In a 60 A, 208 V connector, five contact sleeves sit between a front carrier and this piece, which takes a plug's 275 N push. Depths run back from the carrier's rear face. Each sleeve ends in a 15 mm round terminal, 30 mm deep, on a 36.5 mm circle at 36°, 108°, 180°, 252° and 324°. 11 mm cables enter from behind. Two M6 screws, 13 and 24 mm deep, enter each terminal from outside and end 0.9 mm proud; the sleeves must not turn. The carrier is hollow to 9.7 mm round each terminal's axis. The housing's 64.9 mm bore supports the piece 3 mm deep on a 32.2 mm radius: bosses at 0°, 144° and 216°, taking 3 mm screws, and ribs at 72° and 288°. Another 3 mm screw on the axis joins piece and carrier. Poles need 5 mm of air. Make 5,000 a year.

Five terminals have to stay apart, stay put under a push and keep their screws within reach. I mould the piece in flame-retardant glass-filled PA6, which insulates and is stiff.

A 3 mm plate between carrier and housing passes the 275 N to the five supports. Behind it stand five pockets with walls of about 1.9 mm, so two walls part any two neighbours. A 2.5 mm collar carries each wall past the joint into the carrier, which leaves no straight gap from pole to pole.

Each floor lies 0.2 mm behind its terminal. The 11.8 mm hole in it passes the cable and leaves a ledge that takes the push. A 6.5 mm window lets the M6 screws in, and their proud ends then key the sleeve. The windows run out at the rear, so the mould forms them without side slides. The screw notches repeat every 72°, as the pockets do, so the piece fits five ways round.

The model, in CadQuery:

```python
"""Rear body. Z points forwards from the carrier's front face; its rear face, from which the depths run back, is at SEAT_Z."""

import math
import cadquery as cq

CABLE_D = 11
POLE_R = 18.25
POLES = {"PE": 180, "L1": 108, "L2": 36, "L3": 324, "N": 252}
SEAT_Z = -73
FIX_R = 32.2
TAPPING_D = 3
TERMINAL_D = 15
TERMINAL_END = -103
TERMINAL_SCREW_D = 6
TERMINAL_SCREW_Z = (-86, -97)
PLATE_D, PLATE_T, FLOAT = 64.2, 3, 0.2
PLATE_Z = SEAT_Z - PLATE_T


def turned(profile):
    """A profile of (radius, z) revolved about Z."""
    return cq.Workplane("XZ").polyline(profile).close().revolve(360, (0, 0, 0), (0, 1, 0))


def at_poles(part):
    """A copy of the part at each pole, turned to face outwards."""
    return cq.Workplane("XY").polarArray(POLE_R, POLES["PE"], 360, len(POLES)).eachpoint(part)


def terminal_pocket():
    floor, r, hole = TERMINAL_END - FLOAT, TERMINAL_D / 2, CABLE_D / 2 + 0.4
    return turned([(0, SEAT_Z + 2.5), (r + 0.5, SEAT_Z + 2.5), (r + 0.2, floor), (hole, floor), (hole, floor - 2), (0, floor - 2)])


def screw_window():
    depth, width = 25, TERMINAL_SCREW_D + 0.5
    widening = 2 * depth * math.tan(math.radians(0.6))
    return (
        cq.Workplane("XY", origin=(TERMINAL_D / 2, 0, TERMINAL_SCREW_Z[0] + 4))
        .rect(8, width)
        .workplane(offset=-depth)
        .rect(8 + widening, width + widening)
        .loft()
    )


def make_rear_body():
    floor, r = TERMINAL_END - FLOAT, TERMINAL_D / 2
    # clamped between the carrier and the housing's bosses
    body = cq.Workplane("XY", origin=(0, 0, PLATE_Z)).circle(PLATE_D / 2).extrude(PLATE_T)
    # a pocket for each terminal, with a collar that enters its cell
    collar = turned([(0, SEAT_Z + 2.5), (r + 1.8, SEAT_Z + 2.5), (r + 2, SEAT_Z), (r + 2.4, SEAT_Z), (r + 2.1, floor - 2), (0, floor - 2)])
    body = body.union(at_poles(collar)).cut(at_poles(terminal_pocket()))
    # windows that key the terminal screws
    body = body.cut(at_poles(screw_window()))
    # for the screws; it fits all five ways round
    screws = (
        cq.Workplane("XY", origin=(0, 0, PLATE_Z))
        .circle(TAPPING_D / 2 + 0.2)
        .polarArray(FIX_R + 2, 0, 360, len(POLES))
        .slot2D(4 + TAPPING_D + 0.4, TAPPING_D + 0.4)
        .extrude(PLATE_T)
    )
    return body.cut(screws)


result = make_rear_body()
```
